On the outside of a foam carrying case, this part holds a cable pole upright while a floodlight drone flies. The pole's lower end is 28 mm across for its first 165 mm, with a 1.5 mm chamfer at the foot; it is put in from above by hand and may be shoved down with 200 N. Its cable ring is 845 mm above its foot, where the cable can pull sideways with 9 N. Take the wall's face, midway between the two lower screws, as datum. M4 screws come through the wall from inside at 14 mm to each side, at heights 0 and 82 mm. Around each, the wall has a pocket 10.5 mm across; 10 mm deep in it stands the end of an 8 mm metal spacer, and the screw's tip reaches to 2 mm below the face. Stay below 108 mm, where the lid begins, and within 45 mm of the wall. Used in rain; 400 a year.

With the upper contact 74 mm above the foot's, 9 N at the cable ring becomes 9 x 843 / 74 = 103 N there. I therefore use two separate rings, at a pitch of 70 mm, on a 3 mm plate, with two ribs up to 10 mm high running from the lower ring to the upper screws. The bore is 29.2 mm and widens at each ring's top, so the pole drops in freely; it can lean about 14 mm at the cable ring. The lower ring keeps a 2.5 mm floor with a 4 mm drain. A 200 N shove shears it with 0.9 MPa; how the foam bears that is to be tested.

Four bosses reach 10 mm into the wall's pockets and meet the spacers, so the screws clamp on metal and not on foam. They take heat-set M4 inserts, 8 mm long.

Rings, floor and rear bosses would need a mould with slides. At 400 a year I print it in PA12.

The model, in CadQuery:

```python
"""Pole holder. z stands off the wall, y runs upward from the lower screws."""

import cadquery as cq

SIDES = (-1, 1)
BOSS_D = 10
INSERT_D = 5.6
HOLDER_BOSS = 10
HINGE_PITCH = 28
HOLDER_Z = (82, 164)
PLATE = 3  # the holder's back plate
DRIP_D = 4  # drain in the lower ring's floor
GRIP_D = 28
GRIP_L = 165

HOLDER_RINGS, HOLDER_RING_H = (-24, 46), 12  # from the lower screws
HOLDER_ENDS, HOLDER_WINDOW = (-28, HOLDER_Z[1] - HOLDER_Z[0] + 12), 34
HOLDER_BORE, HOLDER_LEAD = GRIP_D + 1.2, (2, 4)
HOLDER_HOLES = [(s * HINGE_PITCH / 2, z - HOLDER_Z[0]) for s in SIDES for z in HOLDER_Z]

middle, bore = PLATE + GRIP_D / 2 + 0.7, HOLDER_BORE / 2

# ribs from the lower ring to the upper screws
holder = (
    cq.Workplane("XY")
    .pushPoints([(s * 12.5, HOLDER_RINGS[0]) for s in SIDES])
    .box(4, HOLDER_ENDS[1] - 6 - HOLDER_RINGS[0], 10, centered=(True, False, False))
)

for y in HOLDER_RINGS:
    ring = cq.Workplane("XZ", origin=(0, y, middle)).circle(bore + 3).extrude(-HOLDER_RING_H)
    foot = cq.Workplane("XZ", origin=(0, y, 5)).rect(22, 8).extrude(-HOLDER_RING_H)
    lead = cq.Solid.makeCone(
        bore + HOLDER_LEAD[0],
        bore - HOLDER_LEAD[0],
        2 * HOLDER_LEAD[1],
        pnt=cq.Vector(0, y + HOLDER_RING_H, middle),
        dir=cq.Vector(0, -1, 0),
    )
    holder = holder.union(ring).union(foot).cut(cq.Workplane(obj=lead))

plate = (
    cq.Workplane("XY", origin=(0, sum(HOLDER_ENDS) / 2, 0))
    .rect(42, HOLDER_ENDS[1] - HOLDER_ENDS[0])
    .extrude(PLATE)
    .edges("|Z")
    .fillet(6)
)
window = (
    cq.Workplane("XY", origin=(0, HOLDER_WINDOW / 2, 0))
    .rect(14, HOLDER_WINDOW)
    .extrude(PLATE)
    .edges("|Z")
    .fillet(5)
)
holder = holder.union(plate.cut(window))

# the lower ring keeps a floor, with a drain
floor = cq.Workplane("XZ", origin=(0, HOLDER_RINGS[0] + 2.5, middle))
holder = holder.cut(floor.circle(bore).extrude(-GRIP_L))
holder = holder.cut(floor.circle(DRIP_D / 2).extrude(HOLDER_RING_H / 2, both=True))

bosses = (
    cq.Workplane("XY")
    .pushPoints(HOLDER_HOLES)
    .circle(BOSS_D / 2)
    .circle(INSERT_D / 2)
    .extrude(-HOLDER_BOSS)
)
holder = holder.union(bosses)

result = holder
```
